- Rear fuselage of a survey drone; carries both V-tail panels, pusher motor, tail fin and rear antenna. 60 a year.
- Datum: thrust axis at the front joint; y aft, z up.
- Front: butts against 1.3 mm fuselage skins, 140 wide, from z -80 to +38.
- Rear, y 560: 74 x 60 outline; firewall with M3 screws at 50 x 33, motor vents within a 43 mm circle and, 29 to the aircraft's right, an upright 7 x 17 slot for the motor's leads.
- Tail panels: 30.5° up, root faces 54 from the axis, chord 205. Each has a 12 mm tube sleeve at y 412, M5 stud at 438, 10 x 18 plug at 466 and shoe for a 4 mm pin at 514; the stud stands 2.9 above the chord, the pin 0.8.
- Fin: seat at y 500, z -26; M3 screws at 24 x 64; 5 mm rod, raked 12°.
- Antenna plate 40 x 46 at y 200, z +40; M2 screws at 30 x 36.
- Motor controller 70 x 35 x 21 in the belly at y 70; its fins need the airstream.
- Leads run the full length.
- The fuselage's cooling air comes in here, under the tail panels.
- Loads: 80 N thrust; 31 N on each panel; 21 N at the fin.
- Outdoors, light rain.

Nearly every face here carries something at its own angle, so I sinter the whole cone in PA12. At 60 a year a mould with that many slides would never pay.

The two panels together bend the front joint with about 24 N m. A 1.3 mm wall on that oval sees under 2 MPa, so the wall only has to keep its shape. Three ring frames, 2 mm thick, see to that. One stands at the panels' tubes, and the other two carry 24 mm eyes for the leads.

A spigot 12 mm long reaches into the fuselage skins for the bond. The rear end is 7 mm thick, enough for the firewall's M3 inserts. The controller sits in a walled well, 86 x 36 mm, open below, so its fins stand in the stream. Three slots in the well's end walls pass its leads. Short stubs run out to the panels' root faces, with solid seats behind each fitting. Six 11 mm holes near the end let air in.

The model, in build123d:

```python
"""Tail section.

x runs along the span (+x is the aircraft's left), y aft from the aircraft's centre of gravity, z up from the ground; the brief's datum lies at y 460, z 291.
"""

import math
from collections import namedtuple
from functools import cache
from build123d import *

Foil = namedtuple("Foil", "nose chord thick camber drop")  # drop: fall from nose to trailing edge
Seam = namedtuple("Seam", "stud pin plug pin_d pin_length")  # the fittings on a panel's joint face
WALL = 1.3  # tail cone, hatches and booms
SHEET, BOND_LINE = 1.3, 0.12  # the fuselage skins, and the epoxy on them
LINING = SHEET + BOND_LINE
END_RIB = 2.5
FLANGE = 2
PLAY = 0.3  # at each end of the fin's root
BOND = 0.3  # on the diameter of a bonded seat
PUSH = 0.2  # on the diameter of a close sintered seat
JIG_BOND = 0.5  # across the seat of a fitting that a jig places while its epoxy cures
TRAILING_EDGE = 1
INSERT_LENGTH = {2: 4, 3: 4, 4: 6, 5: 10}  # brass heat-set inserts, in holes of d + 1
FUSELAGE = [
    (-600, 11, 180, 202, 191), (-580, 28, 167, 216, 191), (-540, 53, 149, 235, 193), (-500, 73, 137, 251, 197),
    (-450, 92, 126, 268, 202), (-380, 110, 118, 291, 211), (-300, 122, 117, 315, 221), (-220, 128, 118, 337, 229),
    (-130, 127, 120, 353, 236), (-50, 124, 124, 356, 241), (60, 117, 133, 352, 246), (200, 103, 156, 343, 254),
    (350, 84, 188, 334, 265), (460, 70, 211, 329, 273), (650, 54, 238, 325, 283), (820, 45, 251, 323, 288),
    (930, 41, 257, 322, 290), (1020, 37, 261, 321, 291)]
FUSELAGE_FULL = (2.15, 2.2)  # exponents of the section above and below its widest line
TAIL_END, _, _, _, THRUST_Z = FUSELAGE[-1]
TAIL_JOINT = 460
SPIGOT = 12
TAIL_RING = 10
TAIL_VENTS, TAIL_VENT_Z, TAIL_VENT_D = (945, 961, 977), 284, 11  # the fuselage's cooling air comes in here, under the tail panels
TAIL_RINGS, EYE_Z, EYE_BORE = (600, 770), 289, 24  # each ring carries an eye for the leads
PLY = 3
ANTENNAS = [(-70, 357.5), (660, 331)]  # y, height of the pad
ANTENNA_PLATE = (40, 46, 1.5)
ANTENNA_SCREWS = (30, 36)
ANTENNA_WELL = 16
PUSHER_ESC, PUSHER_ESC_Y, PUSHER_FIN = (70, 35, 21), 530, 10  # it lies in a well under the tail cone, with its fins along the stream outside
ESC_WELL, ESC_WAY, ESC_WAY_AT = (86, 36), (11, 6.5), (10.5, 4.5)  # its leads pass the well's end walls, sealed with silicone: aside, and above the floor
TAIL_ANGLE, TAIL_ROOT, TAIL_TIP = 30.5, 54, 425
TAIL_ROOT_FOIL, TAIL_TIP_FOIL = Foil(810, 205, 0.12, 0, 0), Foil(880, 130, 0.09, 0, 0)
TAIL_TUBE, TAIL_TUBE_Y, TAIL_TUBE_START = (10, 8, 240), 872, 9
TAIL_SLEEVE = (12, TAIL_TUBE[0] + 0.05, TAIL_ROOT - TAIL_TUBE_START + 1)
STUD_REACH = 16
STUD_LAND = 1
STUD_NOSE = 6
STUD_COLLAR = (10, 3)
STUD_D = 5
STUD_LENGTH = STUD_REACH + STUD_LAND + STUD_NOSE
STUD_FLOAT, LOCK_PLAY = 0.6, 0.2  # the stud only holds the panel on: it may stand so far off its axis; the play behind its head
BARREL_D = 15
BARREL_FLAT = 6.7
BARREL_TOP = 9
BARREL_BOTTOM = -11.8
BARREL_DRAIN = 3
CATCH_FLAT = 4
BARREL_AT = STUD_REACH - LOCK_PLAY - CATCH_FLAT
PIN_FLOAT = 1
SHOE_WALL = 1.3
SHOE_DEPTH = 6
SHOE_R = 3
PLUG_FLOAT = 0.4
ROOT_PLUG, ROOT_PLUG_BODY, ROOT_PLUG_SCREWS, ROOT_PLUG_RECESS = (12.5, 53), (10.7, 41.3), 47, 4.2  # D-sub shell B, IEC 60807; mated, the flanges lie 6.4 apart
TAPPING_PILOT = 1.7  # for a 2.2 screw in PA12
SERVO_PLUG = (10, 18, 10)
VENT = 11
RAKE = 12
FIN_Y = 960
FIN_SEAT_Z = 265
FIN_SCREWS = (24, 64)
FOOT = (14, 110, 11)
FOOT_SOCKET = 7
FIN_ROD, FIN_BOSS = (5, 0, 280), 16  # it runs on into the tail cone
FIREWALL_SCREWS = (50, 33)
FIREWALL_VENT_CIRCLE = 32
PHASE_SLOT, PHASE_SLOT_X = (7, 17), 29  # beside the pusher motor's base


def between(rows, y):
    """The sizes at y on a smooth curve through the rows."""
    k = max(0, min(len(rows) - 2, sum(row[0] <= y for row in rows) - 1))
    step = rows[k + 1][0] - rows[k][0]
    t = (y - rows[k][0]) / step

    def slope(i, c):
        a, b = rows[max(i - 1, 0)], rows[min(i + 1, len(rows) - 1)]
        return step * (b[c] - a[c]) / (b[0] - a[0])

    return [(1 - t) ** 2 * ((1 + 2 * t) * rows[k][c] + t * slope(k, c)) + t * t * ((3 - 2 * t) * rows[k + 1][c] + (t - 1) * slope(k + 1, c))
            for c in range(1, len(rows[0]))]


def girth(rows, y, inset=0):
    """Half width, bottom, top and widest line at y, at a depth of inset under the skin."""
    here, behind = between(rows, y), between(rows, y + 0.1)
    return [a + way * inset * math.hypot(1, (b - a) / 0.1) for a, b, way in zip(here, behind, (-1, 1, -1, 0))]


def oval(y, inset=0, rows=FUSELAGE, full=FUSELAGE_FULL):
    """A body's section at y."""
    half, bottom, top, mid = girth(rows, y, inset)
    points = []
    for k in range(13):
        across, up = math.sin(math.pi * k / 12), -math.cos(math.pi * k / 12)
        n = full[up < 0]
        r = (abs(across) ** n + abs(up) ** n) ** (-1 / n)
        points.append(Vector(half * r * across, y, mid + r * up * (top - mid if up > 0 else mid - bottom)))
    way = Vector(half * math.pi / 12, 0, 0)
    left = Edge.make_spline(points, [way, -way], parameters=list(range(13)), scale=False)
    right = Edge.make_spline([Vector(-p.X, y, p.Z) for p in points[::-1]], [-way, way], parameters=list(range(13)), scale=False)
    return Wire([left, right])


def stations(y0, y1):
    count = math.ceil((y1 - y0) / 30)
    return [y0 + (y1 - y0) * k / count for k in range(count + 1)]


@cache
def hull(y0, y1, inset=0):
    """The fuselage from y0 to y1."""
    return Solid.make_loft([oval(y, inset) for y in stations(y0, y1)])


def blend(a, b, t):
    return Foil(*(p + (q - p) * t for p, q in zip(a, b)))


def tail_foil(x):
    return blend(TAIL_ROOT_FOIL, TAIL_TIP_FOIL, (x - TAIL_ROOT) / (TAIL_TIP - TAIL_ROOT))


def skins(foil, y):
    """Lower and upper surface of a NACA four-digit section at y, from its mean line at 30% of the chord."""
    u = max(0, (y - foil.nose) / foil.chord)
    arch = u * (0.8 - u) / 0.16 if u < 0.4 else (0.2 + u * (0.8 - u)) / 0.36
    mean = foil.camber * foil.chord * (arch - 0.9375) - foil.drop * (u - 0.3)
    half = 5 * foil.thick * foil.chord * (0.2969 * u ** 0.5 - 0.126 * u - 0.3516 * u ** 2 + 0.2843 * u ** 3 - 0.1036 * u ** 4)
    half += u * min(TRAILING_EDGE, foil.chord / 40) / 2
    return mean - half, mean + half


def middle(foil, y):
    return sum(skins(foil, y)) / 2


def thickness(foil, y):
    low, high = skins(foil, y)
    return high - low


def room_end(foil, inset):
    """Where the room inside a section runs out toward the trailing edge."""
    y = foil.nose + foil.chord
    while inset > 0 and thickness(foil, y) < 2 * inset + 1.5:
        y -= 0.5
    return y


def foil_points(foil, inset=0):
    """From the trailing edge over the back, round the nose and along the underside."""
    length = room_end(foil, inset) - foil.nose

    def point(t):
        y = foil.nose + length * (1 - math.cos(t * math.pi / 2))
        return Vector(0, y, skins(foil, y)[t < 0])

    ts = [k / 12 for k in range(-12, 13)]
    return [point(t) + Vector(1, 0, 0).cross((point(t + 1e-4) - point(t - 1e-4)).normalized()) * inset for t in ts]


def outline(points):
    return Wire([Edge.make_spline(points, parameters=list(range(len(points)))), Edge.make_line(points[-1], points[0])])


def section(foil, place, inset=0):
    return outline(foil_points(foil, inset)).moved(place)


def panel(foil_at, x0, x1, inset=0):
    """A straight tapered length of wing or tail."""
    return Solid.make_loft([section(foil_at(x), Pos(x, 0, 0), inset) for x in (x0, x1)], ruled=True)


ORIGIN, FLIP = Location(), Rot(0, 180, 0)
X, Y, Z = Vector(1, 0, 0), Vector(0, 1, 0), Vector(0, 0, 1)


def spot(x, y, z, up=Z):
    """A place whose z points along up, with its y aft (or upright, where z lies along the flight path)."""
    across = Y.cross(up)
    return Plane((x, y, z), x_dir=across if across.length > 0.1 else Z.cross(up), z_dir=up).location


def other(place, flat=False):
    """The same place on the right side, for a piece that is mirrored in its x or, if flat, symmetric in its z."""
    plane, way = Plane(place), 1 if flat else -1
    origin, x_dir, z_dir = (Vector(-v.X, v.Y, v.Z) for v in (plane.origin, plane.x_dir, plane.z_dir))
    return Plane(origin, x_dir=x_dir * way, z_dir=z_dir * -way).location


def both(*places):
    return [*places, *map(other, places)]


def corners(size, at=ORIGIN):
    return [at * Pos(x * size[0] / 2, y * size[1] / 2, 0) for x in (-1, 1) for y in (-1, 1)]


def raised(places, by):
    return [place * Pos(0, 0, by) for place in places]


def within(frames, places):
    return [frame * place for frame in frames for place in places]


def seam(foil, x, z, stud_y, plug_y, pin_y, pin_d, pin_length, pin_raised=0):
    stud = spot(x, stud_y, z + skins(foil, stud_y)[1] - BARREL_TOP, X)
    return Seam(stud, spot(x, pin_y, z + middle(foil, pin_y) + pin_raised, X), spot(x, plug_y, z + middle(foil, plug_y), X), pin_d, pin_length)


def barrel_place(stud):
    return stud * Plane((0, 0, BARREL_AT), x_dir=Y, z_dir=-X).location


TAIL = Pos(0, 0, THRUST_Z) * Rot(0, -TAIL_ANGLE, 0)
TAIL_SEAM = seam(TAIL_ROOT_FOIL, TAIL_ROOT, 0, 898, 926, 974, 4, 24, 0.8)  # the pin stands off the chord, so that a panel fits only its own side
RIGHT_TAIL_SEAM = Seam(*map(other, TAIL_SEAM[:3]), *TAIL_SEAM[3:])


def belly_place(y):
    """On the keel line, with its x aft along it and its z outward."""
    (_, here, _, _), (_, behind, _, _) = girth(FUSELAGE, y), girth(FUSELAGE, y + 1)
    return Plane((0, y, here), x_dir=(0, 1, behind - here), z_dir=(0, behind - here, -1)).location


ROOT_PLUG_SEATS = [Pos(0, way * ROOT_PLUG_SCREWS / 2, -ROOT_PLUG_RECESS) for way in (-1, 1)]
ANTENNA_PADS = [Pos(0, y, z) for y, z in ANTENNAS]
PUSHER_ESC_PLACE = belly_place(PUSHER_ESC_Y) * Pos(0, 0, PUSHER_FIN - PUSHER_ESC[2])
FIREWALL_PLACE = spot(0, TAIL_END, THRUST_Z, Y)
FIN_SEATS = corners(FIN_SCREWS, spot(0, FIN_Y, FIN_SEAT_Z, -Z))


def esc_seats(size, at=ORIGIN):
    return [at * Pos(way * (size[0] / 2 + 3.5), 0, 0) for way in (-1, 1)]


def foot_place(x, y, top, way):
    """Where a leg that leaves (x, y, top) and rakes forward (way -1) or aft (way 1) meets its foot."""
    return Pos(x, y + way * (top - FOOT[2]) * math.tan(math.radians(RAKE)), FOOT[2]) * Rot(0, 0, 90 + 90 * way)


FIN_FOOT = foot_place(0, FIN_Y, FIN_SEAT_Z, 1)
ROD_IN_FOOT = Rot(-RAKE, 0, 0) * Pos(0, 0, -FOOT_SOCKET)
UP = (Align.CENTER, Align.CENTER, Align.MIN)
CUT = Mode.SUBTRACT


def post(places, d, z0, z1, mode=Mode.ADD):
    """A cylinder from z0 to z1 at each place."""
    with Locations(*raised(places, min(z0, z1))):
        Cylinder(d / 2, abs(z1 - z0), align=UP, mode=mode)


def pad(places, size, z0, z1, mode=Mode.ADD, radius=0):
    """A block of size[0] by size[1] from z0 to z1 at each place."""
    with BuildSketch(*(Plane(place) for place in raised(places, min(z0, z1)))) as plan:
        RectangleRounded(*size[:2], radius) if radius else Rectangle(*size[:2])
    extrude(plan.sketch, abs(z1 - z0), mode=mode)


def oblong(places, size, z0, z1, mode=Mode.ADD):
    """A slot's shape, size[0] wide and size[1] long along y, from z0 to z1 at each place."""
    with BuildSketch(*(Plane(place) for place in raised(places, min(z0, z1)))) as plan:
        SlotOverall(size[1], size[0], rotation=90)
    extrude(plan.sketch, abs(z1 - z0), mode=mode)


def socket(places, d, depth, lead=0.6):
    """A bore under each place, with a lead-in at its mouth."""
    with BuildPart() as tool:
        with BuildSketch(Plane.XZ):
            Polygon((0, 1), (0, -depth), (d / 2, -depth), (d / 2, -lead), (d / 2 + lead + 0.2, 0.2), (d / 2 + lead + 0.2, 1), align=None)
        revolve(axis=Axis.Z)
    add([tool.part.moved(place) for place in places], mode=CUT)


def insert_holes(places, d):
    post(places, d + 1, 0.5, -INSERT_LENGTH[d] - 1.5, CUT)


def ring_frame(y, eye=False):
    """A ring frame across the room inside the tail cone; an eye on a cross bar carries the leads."""
    with BuildPart() as frame:
        pad([spot(0, y, THRUST_Z, Y)], (200, 200), -FLANGE / 2, FLANGE / 2)
        extrude(Face(oval(y, TAIL_RING)), FLANGE, both=True, mode=CUT)
        if eye:
            centre = [spot(0, y, EYE_Z, Y)]
            pad(centre, (200, 8), -FLANGE / 2, FLANGE / 2)
            post(centre, EYE_BORE + 6, -3, 3)
            post(centre, EYE_BORE, -3, 3, CUT)
    add(frame.part, mode=CUT)


def shoe_size(d, grow=0):
    return d + 2 * SHOE_WALL + grow, d + 2 * (PIN_FLOAT + SHOE_WALL) + grow


def seam_bosses(fittings, outboard, frames=(ORIGIN,), power=False):
    """Solid seats behind a joint face, taken out of the room."""
    way = FLIP if outboard else ORIGIN
    studs, pins, plugs = (within(frames, [place * way]) for place in fittings[:3])
    pad(plugs, [side + 5 for side in ROOT_PLUG] if power else (SERVO_PLUG[0] + 4, SERVO_PLUG[1] + 4), 1, -SERVO_PLUG[2] - 2, CUT)
    if outboard:
        post(pins, fittings.pin_d + 4, 1, -pin_depth(fittings) - 2, CUT)
        post(studs, STUD_COLLAR[0] + 4, 1, -STUD_LENGTH - 2.5, CUT)
        post(within(frames, [barrel_place(fittings.stud)]), BARREL_D + 4, -50, 30, CUT)
    else:
        pad(pins, shoe_size(fittings.pin_d, 4), 1, -SHOE_DEPTH - 2, CUT, SHOE_R + 2)
        post(studs, STUD_COLLAR[0] + 4, 1, -INSERT_LENGTH[STUD_D] - 3, CUT)


def barrel_plan(play=0):
    """The flat faces the joint, and turns the barrel's cross bore toward the stud."""
    with BuildSketch() as plan:
        Circle((BARREL_D + play) / 2)
        with Locations((0, BARREL_FLAT + play / 2)):
            Rectangle(BARREL_D, BARREL_D, align=(Align.CENTER, Align.MIN), mode=CUT)
    return plan.sketch


def pin_depth(fittings):
    return fittings.pin_length / 2 + 2


def seam_holes(fittings, outboard, frames=(ORIGIN,), power=False):
    """The seats of a joint face's stud or barrel, shoe or pin, and plug.

    Shoe, pin, barrel and servo plug are bonded on a master jig of the mating face, which takes its place from the tube: any panel fits any aircraft.
    """
    way = FLIP if outboard else ORIGIN
    studs, pins, plugs = (within(frames, [place * way]) for place in fittings[:3])
    if power:
        pad(plugs, [side + 2 * PLUG_FLOAT + 0.4 for side in ROOT_PLUG], 1, -ROOT_PLUG_RECESS, CUT, 1)
        pad(plugs, [side + 2 * PLUG_FLOAT + PUSH for side in ROOT_PLUG_BODY], 0, -SERVO_PLUG[2] - 3, CUT, 2)
        post(within(plugs, ROOT_PLUG_SEATS), TAPPING_PILOT, 1, -SERVO_PLUG[2], CUT)
    else:
        pad(plugs, (SERVO_PLUG[0] + JIG_BOND, SERVO_PLUG[1] + JIG_BOND), 1, -SERVO_PLUG[2], CUT)
        pad(plugs, (SERVO_PLUG[0] - 2, SERVO_PLUG[1] - 3), 0, -SERVO_PLUG[2] - 3, CUT, 1)
    if outboard:
        barrels = within(frames, [barrel_place(fittings.stud)])
        socket(pins, fittings.pin_d + JIG_BOND, fittings.pin_length / 2)
        socket(studs, STUD_COLLAR[0] + 2 * STUD_FLOAT + PUSH, STUD_LENGTH + 1)
        for place in raised(barrels, BARREL_BOTTOM):
            extrude(place * barrel_plan(JIG_BOND), 30, mode=CUT)
        post(barrels, BARREL_DRAIN + 1, 0, -50, CUT)
    else:
        pad(pins, shoe_size(fittings.pin_d, JIG_BOND), 1, -SHOE_DEPTH, CUT, SHOE_R + JIG_BOND / 2)
        oblong(pins, shoe_size(fittings.pin_d, -SHOE_WALL), 0, -pin_depth(fittings), CUT)
        insert_holes(studs, STUD_D)


def antenna_holes(at):
    post([at], ANTENNA_WELL, 1, -16, CUT)
    insert_holes(corners(ANTENNA_SCREWS, at), 2)


def root_space(seats, way, play=0):
    """What a leg's root takes out of the skin above it. Its ends lean with the blade, along which it slides in."""
    y, z = sum(seat.position.Y for seat in seats) / len(seats), seats[0].position.Z
    half, lean = max(seat.position.Y for seat in seats) - y + 6 + play, way * 30 * math.tan(math.radians(RAKE))
    with BuildPart() as space:
        with BuildSketch(Plane.YZ):
            Polygon((y - half, z), (y - half + lean, z - 30), (y + half + lean, z - 30), (y + half, z), align=None)
        extrude(amount=40, both=True)
    return space.part


def rod_entry(foot, z):
    """Where a leg's rod passes the height z."""
    start = foot * ROD_IN_FOOT
    return start * Pos(0, 0, (z - start.position.Z) / math.cos(math.radians(RAKE)))


def tail_skin():
    return hull(TAIL_JOINT, TAIL_END)


sleeves = both(TAIL * spot(TAIL_ROOT, TAIL_TUBE_Y, 0, X))
spigot, rod = (TAIL_JOINT - SPIGOT, TAIL_JOINT + FLANGE), rod_entry(FIN_FOOT, FIN_SEAT_Z)
well, ears = [PUSHER_ESC_PLACE], esc_seats(PUSHER_ESC, PUSHER_ESC_PLACE)
ways = [spot(end * ESC_WELL[0] / 2, side * ESC_WAY_AT[0], ESC_WAY_AT[1], X) for end, side in ((-1, -1), (-1, 1), (1, -1))]  # supply, throttle, phases
with BuildPart() as room:
    add(hull(TAIL_JOINT + PLY, TAIL_END - 7, WALL))
    add([stub := panel(tail_foil, 15, TAIL_ROOT - END_RIB, WALL).moved(TAIL), stub.mirror(Plane.YZ)])
    for y in TAIL_RINGS:
        ring_frame(y, eye=True)
    ring_frame(TAIL_TUBE_Y)
    post(sleeves, TAIL_SLEEVE[0] + 4, 1, -TAIL_ROOT, CUT)
    seam_bosses(TAIL_SEAM, False, [TAIL])
    seam_bosses(RIGHT_TAIL_SEAM, False, [other(TAIL)])
    pad([Pos(0, FIN_Y, FIN_SEAT_Z)], (80, FIN_SCREWS[1] + 19), -30, FLANGE, CUT)
    pad([Pos(0, FIN_Y + way * FIN_SCREWS[1] / 2, FIN_SEAT_Z) for way in (-1, 1)], (80, 10), 0, 7, CUT)  # cross ribs for the fin's screws
    post([rod], FIN_ROD[0] + 6, -1, FIN_BOSS, CUT)
    pad([rod], (80, 3), -1, FIN_BOSS - 6, CUT)
    pad(well, [side + 2 * WALL for side in ESC_WELL], -FLANGE, 30, CUT, 2 + WALL)
    post(ears, 8, 0, -7, CUT)
with BuildPart() as cone:
    add(tail_skin())
    add([stub := panel(tail_foil, 15, TAIL_ROOT).moved(TAIL), stub.mirror(Plane.YZ)])
    add(hull(*spigot, LINING))
    add(room.part, mode=CUT)
    add(hull(spigot[0] - 1, spigot[1] + 2, LINING + 1.5), mode=CUT)
    pad(ANTENNA_PADS[1:], ANTENNA_PLATE, -11, 0, radius=6)
    antenna_holes(ANTENNA_PADS[1])
    pad(well, ESC_WELL, 0, 30, CUT, 2)
    oblong(within(well, ways), ESC_WAY[::-1], -WALL - 1, WALL + 1, CUT)
    socket(sleeves, TAIL_SLEEVE[0] + BOND, TAIL_SLEEVE[2])
    seam_holes(TAIL_SEAM, False, [TAIL])
    seam_holes(RIGHT_TAIL_SEAM, False, [other(TAIL)])
    add(root_space(FIN_SEATS, 1, PLAY), mode=CUT)
    post([rod], FIN_ROD[0] + PUSH, -2, FIN_BOSS + 1, CUT)
    socket([Pos(rod.position) * FLIP], FIN_ROD[0], 0.9, 0.8)
    post([spot(0, y, TAIL_VENT_Z, X) for y in TAIL_VENTS], TAIL_VENT_D, -60, 60, CUT)
    post([FIREWALL_PLACE], FIREWALL_VENT_CIRCLE + VENT + 4, 1, -8, CUT)
    pad([FIREWALL_PLACE * Pos(PHASE_SLOT_X - 4, 0)], (PHASE_SLOT[0] + 12, PHASE_SLOT[1] + 4), 1, -8, CUT, 5.5)
    insert_holes(FIN_SEATS + ears + corners(FIREWALL_SCREWS, FIREWALL_PLACE), 3)

result = cone.part
```
